A hidden display shows three digits, three status lamps and three lit touch keys through a dark panel. Light must not leak from one to the next. Datum: middle digit's centre, on top of the lamp board.

- A clear light guide lies 7.4 mm above the board, 92 x 60 mm, from y = -39 to 21.
- Digits at x = -14, 0 and 14, each of seven bars, 5.6 x 1.8 mm: level bars at y = 0 and ±9.5, upright ones at 4.5 mm to each side, y = ±4.75. One lamp sits under each bar.
- Status lamps: (-26, 0), 6 x 2.4 mm; (26, 0), 2.4 x 8 mm; (0, 16), 4 x 2.4 mm.
- Keys at y = -26: x = 0, 21 mm across; x = ±33, 17 mm across. A touch spring stands in each.
- The board has 2.5 mm locating holes at (-26, 10) and (26, -11.5).
- No load; warm, dry air.
- 30,000 a year.

Every light needs its own well from the board up to the guide, so the mask is a block of cells 7.4 mm high. Black ABS stops the light, and as all cells run upward, an open-and-shut mould is enough.

Each bar's cell is 5.8 x 2.4 mm at the board and narrows slightly toward the guide; it stays larger than the bar above, which is therefore lit to its edges. The digits share one block. Extra holes inside and between the digits core it out, and leave walls of about 1.3 mm inside the digits instead of thick lumps that would sink. The status lamps' cells are joined to the same block.

Each key has a round tube with a wall of 1.5 mm, open in the middle for its spring. A plate 1.5 mm thick, 92 x 60 mm, joins all cells under the guide. Two pegs, 2.3 mm thick and 2 mm long, drop into the board's holes and line the cells up with the lamps.

CAD program (FreeCAD, mm):

```python
"""Light mask. It keeps each bar's and each key's light in its own cell.

The origin is the robot's: the brief's datum lies at (0, -80, 465.6) here."""

import math
import FreeCAD as App
import Part
from FreeCAD import Vector

WALL = 2.5
DRAFT, LONG_DRAFT = 1, 0.6
SIDES = (1, -1)  # left, right
PANEL_Z = 477
KEY_Y, KEYS = -106, ((-33, 17), (0, 21), (33, 17))  # x and diameter
DIGIT_Y, DIGIT_PITCH, DIGIT_W, DIGIT_H = -80, 14, 9, 19
SIGNS = [((-26, DIGIT_Y), 6, 2.4), ((26, DIGIT_Y), 2.4, 8), ((0, DIGIT_Y + 16), 4, 2.4)]  # status lamps for unit, air quality and radio: place, width, height
BOARD_T = 1.6
DISPLAY_AT = (0, -77, 464)
MASK_PEGS = [(-26, 7), (26, -14.5)]


def slope(degrees):
    return math.tan(math.radians(degrees))


def oblong(x0, x1, y0, y1, r, z):
    """A rectangular wire between its sides at the height z, with corners of radius r."""
    centres = [Vector(x1 - r, y1 - r, z), Vector(x0 + r, y1 - r, z), Vector(x0 + r, y0 + r, z), Vector(x1 - r, y0 + r, z)]
    edges = []
    for k, centre in enumerate(centres):
        angles = [math.radians(90 * k + t) for t in (0, 45, 90)]
        a, b, c = [centre + Vector(r * math.cos(t), r * math.sin(t), 0) for t in angles]
        edges.append(Part.Arc(a, b, c).toShape())
        edges.append(Part.LineSegment(c, c + centres[(k + 1) % 4] - centre).toShape())
    return Part.Wire(edges)


def pane(length, height, r, at):
    """The sides and corner radius of a rectangle about its centre."""
    return at[0] - length / 2, at[0] + length / 2, at[1] - height / 2, at[1] + height / 2, r


def prism(sides, root, tip, draft=DRAFT):
    """A rounded rectangle raised from the height root to tip, growing smaller by the draft."""
    x0, x1, y0, y1, r = sides
    inset = abs(tip - root) * slope(draft)
    foot = oblong(x0, x1, y0, y1, r, root)
    head = oblong(x0 + inset, x1 - inset, y0 + inset, y1 - inset, r - inset, tip)
    return Part.makeLoft([foot, head], True, True)


def cones(places, root, tip, d, draft=LONG_DRAFT):
    """Bosses, d across at the tip."""
    foot = d / 2 + abs(tip - root) * slope(draft)
    return [Part.makeCone(foot, d / 2, abs(tip - root), Vector(x, y, root), Vector(0, 0, tip - root)) for x, y in places]


SEGMENTS = [((0, 1), 0), ((1, 0.5), 90), ((1, -0.5), 90), ((0, -1), 0), ((-1, -0.5), 90), ((-1, 0.5), 90), ((0, 0), 0)]  # a to g: place and angle
LAMPS = [(k * DIGIT_PITCH + x * DIGIT_W / 2, DIGIT_Y + y * DIGIT_H / 2, angle) for k in (-1, 0, 1) for (x, y), angle in SEGMENTS]

low, top = DISPLAY_AT[2] + BOARD_T, PANEL_Z - WALL - 1.5
cells = [pane(2.4, 5.8, 0.7, (x, y)) if angle else pane(5.8, 2.4, 0.7, (x, y)) for x, y, angle in LAMPS]
cells += [pane(w + 0.4, h + 0.6, 0.7, at) for at, w, h in SIGNS]
cells += [pane(4, 4.5, 0.7, (k * DIGIT_PITCH, DIGIT_Y + s * DIGIT_H / 4)) for k in (-1, 0, 1) for s in SIDES]  # these and the next only core it out
cells += [pane(5.6, 1.8, 0.7, (s * DIGIT_PITCH / 2, DIGIT_Y + k * DIGIT_H / 2)) for k in (-1, 0, 1) for s in SIDES] + [pane(2, 7, 0.7, (22.2, DIGIT_Y))]

plate = prism((-46, 46, KEY_Y - 13, DIGIT_Y + 21, 3), top, top - 1.5)
blocks = [prism(pane(3 * DIGIT_PITCH + 0.6, DIGIT_H + 5.6, 1.5, (0, DIGIT_Y)), top - 1, low, LONG_DRAFT)]
for (x, y), w, h in SIGNS:  # each status lamp's cell joins the digits' block
    sides = (min(x - w / 2 - 1.8, 20), max(x + w / 2 + 1.8, -20), min(y - h / 2 - 1.8, DIGIT_Y + 12), y + h / 2 + 1.8, 1)
    blocks.append(prism(sides, top - 1, low, LONG_DRAFT))
for x, d in KEYS:
    blocks += cones([(x, KEY_Y)], top - 1, low, d + 3)
pegs = [(x + DISPLAY_AT[0], y + DISPLAY_AT[1]) for x, y in MASK_PEGS]
blocks += cones(pegs, top - 1, low, 3.6) + cones(pegs, low, low - 2, 2.3)
mask = plate.multiFuse(blocks).removeSplitter()

cores = [prism(sides, low, top, LONG_DRAFT) for sides in cells]
for x, d in KEYS:
    cores.append(Part.makeCone(d / 2, d / 2 - (top - low) * slope(LONG_DRAFT), top - low, Vector(x, KEY_Y, low)))
mask = mask.cut(cores)

result = mask
Part.show(result)
```
